- What it does: turns the hollow input of a robot's torch joint, with the torch cable passing through its middle.
- Zero is the face of the reducer's input; distances run away from the reducer.
- Reducer input: bore Ø55, six M3 threads on Ø60, 7 deep.
- Pinion: module 1, 26 teeth, 20°, axis 48 away, teeth from −1 to 8. This gear must turn 26/70 as fast.
- Lip seal for a Ø50 shaft, from 11 to 15. Beyond it the housing's bore is Ø52 and ends at 21.
- A Ø43.8 plastic liner stands inside and turns much more slowly.
- Gear space: Ø78 up to 11.
- 1800 rpm, 2.2 N m at peak, grease on the gear side only.
- Make 300 a year.

Three jobs share one axis here: gear, seal track and cable way. One turned piece keeps them concentric, so I don't press a sleeve into a bought gear.

The ratio asks for 70 teeth, with a tip of 72 mm that fits the gear space. They are 7 mm wide; the load is only 2.2 / 0.035 = 63 N. A spigot of 54.96 mm enters the reducer's bore by 4 mm and centres the gear, and six 3.4 mm holes take the screws. Their heads fit between the teeth and the neck. Flange sealant between the gear and the face of the reducer's input keeps grease from creeping past the spigot to the torch cable.

The Ø50 neck runs on to 19 mm, through the seal. At 1800 rpm its surface moves at π × 0.05 × 30 = 4.7 m/s, which would wear a groove in soft steel. So the material is 16MnCr5, case hardened after hobbing, then ground on the spigot and the seal track.

The neck goes into the seal end first. A 0.4 mm chamfer there would only come down to Ø49.2, too short and steep to spread the lip, which could fold or be cut as the neck goes in. So the end has a smooth taper from Ø50 at 16 mm to Ø48 at 19 mm, with its edges polished round; inside it, the bore's chamfer still leaves an end face 0.85 mm wide.

The 45.5 mm bore clears the liner by 0.85 mm all round and leaves the neck a wall of 2.25 mm.

The part in CadQuery (millimetres):

```python
"""J6 ring gear. The face of the reducer's input, the brief's zero, lies at z = -90 here; +z runs away from the reducer."""

import math
import cadquery as cq

FIT = 0.04
CLEAR = {3: 3.4}


def polar(radius, angle):
    return radius * math.cos(math.radians(angle)), radius * math.sin(math.radians(angle))


HEAD_Z = (-104, -71)
MODULE, TEETH, BACKLASH = 1, 70, 0.05
PITCH = MODULE * TEETH
TIP = PITCH + 2 * MODULE
ROOT = TIP - 4.5 * MODULE
J6_NECK_SEAL = (50, 58, 4)
WRIST_BORE = 44
J6_BORE = 55
J6_INPUT_Z = -90
J6_TEETH_Z = (J6_INPUT_Z, J6_INPUT_Z + 7)
START, END = J6_INPUT_Z - 4, HEAD_Z[1]
EDGE = 0.4  # every outer corner is chamfered
NECK_TAPER = (48, 3)  # spreads the seal's lip as the neck goes in: end diameter, length; edges polished round


def toothed(plane):
    """The toothed outline, 20 degree involute, with a tooth at the angle 0."""
    alpha = math.radians(20)
    base = PITCH / 2 * math.cos(alpha)

    def involute(r):
        a = math.acos(min(base / r, 1))
        return math.tan(a) - a

    half = (MODULE * math.pi / 2 - BACKLASH) / PITCH + involute(PITCH / 2)
    low, high = ROOT / 2, TIP / 2 + 0.05
    middle = (low + high) / 2

    def at(r, k, hand):
        return polar(r, 360 * k / TEETH + hand * math.degrees(half - involute(r)))

    outline = plane.moveTo(*at(low, 0, -1))
    for k in range(TEETH):
        if k:
            outline = outline.lineTo(*at(low, k, -1))
        outline = (
            outline.threePointArc(at(middle, k, -1), at(high, k, -1))
            .lineTo(*at(high, k, 1))
            .threePointArc(at(middle, k, 1), at(low, k, 1))
        )
    return outline.close()


spigot, tip, neck, bore = (J6_BORE - FIT) / 2, TIP / 2, J6_NECK_SEAL[0] / 2, (WRIST_BORE + 1.5) / 2

# the taper takes the place of the chamfer at the neck's end
blank = (
    cq.Workplane("XZ")
    .polyline([
        (spigot - EDGE, START),
        (spigot, START + EDGE),
        (spigot, J6_TEETH_Z[0]),
        (tip - EDGE, J6_TEETH_Z[0]),
        (tip, J6_TEETH_Z[0] + EDGE),
        (tip, J6_TEETH_Z[1] - EDGE),
        (tip - EDGE, J6_TEETH_Z[1]),
        (neck, J6_TEETH_Z[1]),
        (neck, END - NECK_TAPER[1]),
        (NECK_TAPER[0] / 2, END),
        (bore + EDGE, END),
        (bore, END - EDGE),
        (bore, START + EDGE),
        (bore + EDGE, START),
    ])
    .close()
    .revolve(360, (0, 0, 0), (0, 1, 0))
)

# the gaps between the teeth
width = J6_TEETH_Z[1] - J6_TEETH_Z[0]
gaps = toothed(cq.Workplane("XY", origin=(0, 0, J6_TEETH_Z[0])).circle(TIP / 2 + 1)).extrude(width)

screw_holes = (
    cq.Workplane("XY", origin=(0, 0, J6_TEETH_Z[0]))
    .polarArray(60 / 2, 0, 360, 6)
    .circle(CLEAR[3] / 2)
    .extrude(width)
)

result = blank.cut(gaps).cut(screw_holes)
```
